- Two per robot, 400 a year: one on the iron base, one upside down on the aluminium plate above it, 105 mm higher. They must pass each other.
- Datum: waist axis and the face each stands on.
- Room: between a reducer of 420 mm diameter and a skirt of 498 mm inside diameter.
- At each end it carries a soft crush pin, 28 mm across and 65 long, with an M12 stud 14 long. The pins' middles lie 30° either side of the dog's middle, at 229 mm radius and 24 mm above the face.
- In a crash a pin pushes with up to 185 kN along its own axis. The pins are then replaced; the dog stays.
- It runs in grease.

The ring-shaped room allows an arc from 213 to 245 mm radius, with 3 mm to the reducer and 4 mm to the skirt. Two dogs of 48 mm height leave 9 mm between them in the 105 mm gap.

The ends are cut square to the pins, so the blow goes straight in. C45 steel keeps its M12 end threads through repeated pin changes.

Two M12 screws only hold the dog down. Three hardened 20 mm dowels take the blow: 185,000 / (3 × 314) = 196 MPa in shear on average. The pin's line passes 34 mm outside the dowels' middle, so the blow also turns the dog. The outer two stand outside the screws, 103 mm apart, to resist this: 185,000 × 34 / 103 = 61,000 N more on each. On the dowel nearer the blow this meets its third of the blow, 62,000 N, at 60°; together they make 106,000 N, or 338 MPa. Hardened dowels shear at about 900 MPa, so they hold. Their holes are reamed through dog and seat together, so all three share the load, and each dog then stays with its seat. It is milled while the block is square, and the arc is cut last.

CAD program (CadQuery, mm):

```python
"""Waist dog."""

from math import asin, cos, degrees, radians, sin
import cadquery as cq

PITCH = {3: 0.5, 4: 0.7, 5: 0.8, 6: 1, 8: 1.25, 10: 1.5, 12: 1.75, 16: 2, 20: 2.5, 24: 3}
CLEAR = {3: 3.4, 4: 4.5, 5: 5.5, 6: 6.6, 8: 9, 10: 11, 12: 13.5, 16: 17.5, 20: 22, 24: 25}
SINK = {5: 10, 6: 11, 8: 15, 10: 18, 12: 20, 16: 25}
STOP_TRACK = 229
STOP_TRACK_WIDE = 32
CRUSH_PIN_LONG = 65
CRUSH_STUD = (12, 14)
WAIST_DOG_HIGH, WAIST_DOG_HALF, WAIST_DOG_DOWEL, WAIST_DOG_PITCH = 48, 30, 20, 6.5  # degrees from the dog's middle to a pin's, and from hole to hole
CENTRE = [(0, 0)]


def polar(radius, angle, centre=(0, 0)):
    return centre[0] + radius * cos(radians(angle)), centre[1] + radius * sin(radians(angle))


WAIST_DOG_DOWELS, WAIST_DOG_SCREWS = ([polar(STOP_TRACK, k * WAIST_DOG_PITCH) for k in places] for places in ((-2, 0, 2), (-1, 1)))


def tangential(radius, angle, level, way, ahead):
    """The level that faces round the axis, so far ahead of this angle."""
    normal = polar(1, angle + way * 90)
    x, y = polar(radius, angle)
    return cq.Plane(
        origin=(x + ahead * normal[0], y + ahead * normal[1], level),
        xDir=(*polar(1, angle), 0),
        normal=(*normal, 0),
    )


def stop_arc(half):
    """An arc of the track whose ends stand square to the crush pins at so many degrees either side."""
    inner, outer = STOP_TRACK - STOP_TRACK_WIDE / 2, STOP_TRACK + STOP_TRACK_WIDE / 2
    inner_end, outer_end = (half - degrees(asin(CRUSH_PIN_LONG / 2 / r)) for r in (inner, outer))
    return (
        cq.Workplane("XY")
        .moveTo(*polar(inner, -inner_end))
        .lineTo(*polar(outer, -outer_end))
        .threePointArc((outer, 0), polar(outer, outer_end))
        .lineTo(*polar(inner, inner_end))
        .threePointArc((inner, 0), polar(inner, -inner_end))
        .close()
    )


dog = stop_arc(WAIST_DOG_HALF).extrude(WAIST_DOG_HIGH).edges("|Z").fillet(1)

# Clearance holes with counterbores for cap screws, and reamed dowel holes
dog = (
    dog.faces(">Z")
    .workplane(origin=(0, 0, 0))
    .pushPoints(WAIST_DOG_SCREWS)
    .cboreHole(CLEAR[12], SINK[12], 17)
    .faces(">Z")
    .workplane(origin=(0, 0, 0))
    .pushPoints(WAIST_DOG_DOWELS)
    .hole(WAIST_DOG_DOWEL)
)

# Pin threads, each with its core drilled on past the thread
d, deep = CRUSH_STUD[0], CRUSH_STUD[1] + 3
core = round(d - PITCH[d] + 0.001, 1)
for way in (1, -1):
    end = tangential(STOP_TRACK, way * WAIST_DOG_HALF, WAIST_DOG_HIGH / 2, way, -CRUSH_PIN_LONG / 2)
    dog = (
        dog.copyWorkplane(cq.Workplane(end))
        .pushPoints(CENTRE)
        .cboreHole(core, d, deep, depth=deep + 3 * PITCH[d])
    )

result = dog
```
